- Holds a pump unit under the heel of the wearer's right shoe, and shelters the pump's air intake.
- Datum: the floor under the heel; y forward, z up.
- Shoe and ankle: back at y -58 and 114 mm wide up to z 44; y -55 and 102 mm at z 92; y -46 and 90 mm at z 117; y -9 and 76 mm at z 172.
- The shod foot steps in backward.
- Pump unit: its sides follow the shoe from z 1.5 to 25.5. Air grooves in them, z 10 to 14, end at y 71 and must stay open there. Below z 7 the sides belong to a clamp ring, which comes off downward to change the pump's diaphragm and must stay free of cement.
- Air intake: in the pump's inner side at y 25, z 17. Its mouth ends 1 mm inside this piece.
- Tube fitting: 9.2 mm over its corners, on the outer side at y 25, z 17. It is screwed in from outside, once this piece is on.
- A 50 mm ankle strap is sewn on around z 165.
- A 20 mm heel strap is sewn on too. It rises from z 87 at the back to z 124 at y 66.
- The footbed under the shoe is sewn in around z 26.
- The ankle bends 20° up and 45° down; each step lifts about 0.4 kg.
- Wet and dusty floors. 60 a year.

The ankle bends through 65° inside this piece, so it has to be cloth. A thick knit of 1.5 mm, set on a last and trimmed, takes the heel's double curve without darts and still gives with the ankle.

I cut it off at y 66 and leave the front open. The foot can then step back into it with the shoe on, and straps close the front. At the top it reaches z 172, which gives the ankle strap cloth to be sewn to.

At the bottom it runs down to z 3 as a skirt over the pump's sides, where it is cemented above and below the air grooves, but only from z 7 up. The lowest 4 mm hang loose over the clamp ring, so that the ring can come off. The skirt covers the intake, whose mouth lies only 1 mm behind it. Bare knit soaks through on a wet floor and wouldn't keep splashes off, so the skirt has a waterproof polyurethane coat on the inside, from z 3 to 25. It is brushed on in two layers, with the set knit turned inside out. On the outside it wouldn't do, as the knit would draw water in behind it from the hem and from the bare cloth above. The skirt is cemented by its coat, with polyurethane cement. Because it ends at y 66, the last 5 mm of each groove stay open to the air.

The only hole is 10 mm wide, on the outer side at y 25, z 17. The fitting goes in through it, with 0.4 mm to spare round its corners. A jig places it.

The model, in CadQuery:

```python
"""Right upper. Its skirt is cemented round the pump from z 7 up, above and below the air grooves. Coated inside from z 3 to 25, it keeps dust and splashes off the intake."""

import math
import cadquery as cq

SOLE = (-58, 242, -57, 57, 3, 3)
FOOT = [(3, *SOLE), (44, *SOLE), (70, -57, 230, -55, 55, 2.8, 2.8), (92, -55, 172, -51, 51, 2.5, 2.5),
        (117, -46, 108, -45, 45, 2.3, 2.3), (142, -16, 81, -39, 39, 2.3, 2.3), (172, -9, 77, -38, 38, 2.3, 2.3)]
SIDEWAYS = cq.Plane((0, 0, 0), (0, 0, 1), (-1, 0, 0))  # rows that part into left and right
WEBBING = 1.5
PUMP_Y = 25
PUMP_PORT_X = 40
PUMP_PORT_Z = 17
UPPER_FRONT, FITTING_HOLE = 66, 10  # the upper is open in front, so the shod foot steps back into it


def arch(row, side):
    """Half of a row's outline, from side to side."""
    x, y0, y1, z0, z1, above, below = row
    high, power = (z1, above) if side > 0 else (z0, below)
    turns = [(math.cos(k * math.pi / 200), round(math.sin(k * math.pi / 200), 9)) for k in range(201)]
    fine = [complex((y0 + y1) / 2 + (y1 - y0) / 2 * math.copysign(abs(c) ** (2 / power), c), high * s ** (2 / power)) for c, s in turns]
    run = [0]
    for a, b in zip(fine, fine[1:]):
        run.append(run[-1] + abs(b - a))
    spots = [(sum(r <= s for r in run) - 1, s) for s in (run[-1] * k / 12 for k in range(1, 12))]
    points = [fine[0], *(fine[i] + (fine[i + 1] - fine[i]) * (s - run[i]) / (run[i + 1] - run[i]) for i, s in spots), fine[-1]]
    ways = [cq.Vector(0, 0, way * side * run[-1] / 12) for way in (1, -1)]
    return cq.Edge.makeSpline([cq.Vector(x, p.real, p.imag) for p in points], ways, parameters=list(range(13)), scale=False)


def even(rows):
    """Rows at even steps, on curves that pass through the given ones and never overshoot them."""
    steps = [math.hypot(b[0] - a[0], max(abs(v - u) for u, v in zip(a[1:5], b[1:5]))) for a, b in zip(rows, rows[1:])]
    rates = [[(v - u) / h for u, v in zip(a, b)] for a, b, h in zip(rows, rows[1:], steps)]
    slopes = [rates[0], *([2 * p * q / (p + q) if p * q > 0 else 0 for p, q in zip(a, b)] for a, b in zip(rates, rates[1:])), rates[-1]]
    out, count = [], max(round(sum(steps) / 10), 6 * len(rows) - 4)
    for i in range(count):
        s, k = i * sum(steps) / (count - 1), 0
        while k < len(steps) - 1 and s > steps[k]:
            s, k = s - steps[k], k + 1
        t, h = s / steps[k], steps[k]
        out.append([(1 + 2 * t) * (1 - t) ** 2 * a + t * (1 - t) ** 2 * h * p + t * t * (3 - 2 * t) * b + t * t * (t - 1) * h * q
                    for a, b, p, q in zip(rows[k], rows[k + 1], slopes[k], slopes[k + 1])])
    return out


def arches(rows, side, grow):
    """The half outlines of all rows, moved out by grow, square to the surface."""
    edges = [arch(r, side) for r in even(rows)]
    if not grow:
        return edges
    grid = [[(e.positionAt(j / 12), e.tangentAt(j / 12)) for j in range(13)] for e in edges]
    grown = []
    for k, line in enumerate(grid):
        points = []
        for (p, way), (before, _), (after, _) in zip(line, grid[max(k - 1, 0)], grid[min(k + 1, len(grid) - 1)]):
            out, climb = cq.Vector(0, way.z, -way.y) * side, after - before
            points.append(p + out * (grow * math.hypot(1, out.dot(climb) / climb.x)))
        step = (points[1] - points[0]).Length
        grown.append(cq.Edge.makeSpline(points, [line[0][1] * step, line[-1][1] * step], parameters=list(range(13)), scale=False))
    return grown


def body(rows, grow, at):
    """A smooth solid through the rows."""
    outlines = [cq.Wire.assembleEdges(pair) for pair in zip(arches(rows, 1, grow), arches(rows, -1, grow))]
    return cq.Workplane(obj=cq.Solid.makeLoft([w.moved(cq.Location(at)) for w in outlines]))


def cloth(form, thick):
    """Cloth as it lies on form(0): open at the form's flat ends."""
    outside, inside = form(thick), form(0)
    skins = outside.faces("not %PLANE").vals() + inside.faces("not %PLANE").vals()
    hems = []
    for end in ("<Z", ">Z"):
        hems += outside.faces(end).val().cut(inside.faces(end).val()).Faces()
    return cq.Workplane(obj=cq.Solid.makeSolid(cq.Shell.makeShell(skins + hems)))


def foot_form(grow):
    return body(FOOT, grow, SIDEWAYS)


front = cq.Workplane("XY").box(200, 200, 400, centered=(True, False, True)).translate((0, UPPER_FRONT, 0))
boot = cloth(foot_form, WEBBING).cut(front)
fitting = cq.Workplane("YZ").moveTo(PUMP_Y, PUMP_PORT_Z).circle(FITTING_HOLE / 2).extrude(2 * PUMP_PORT_X)
upper = boot.cut(fitting)

result = upper
```
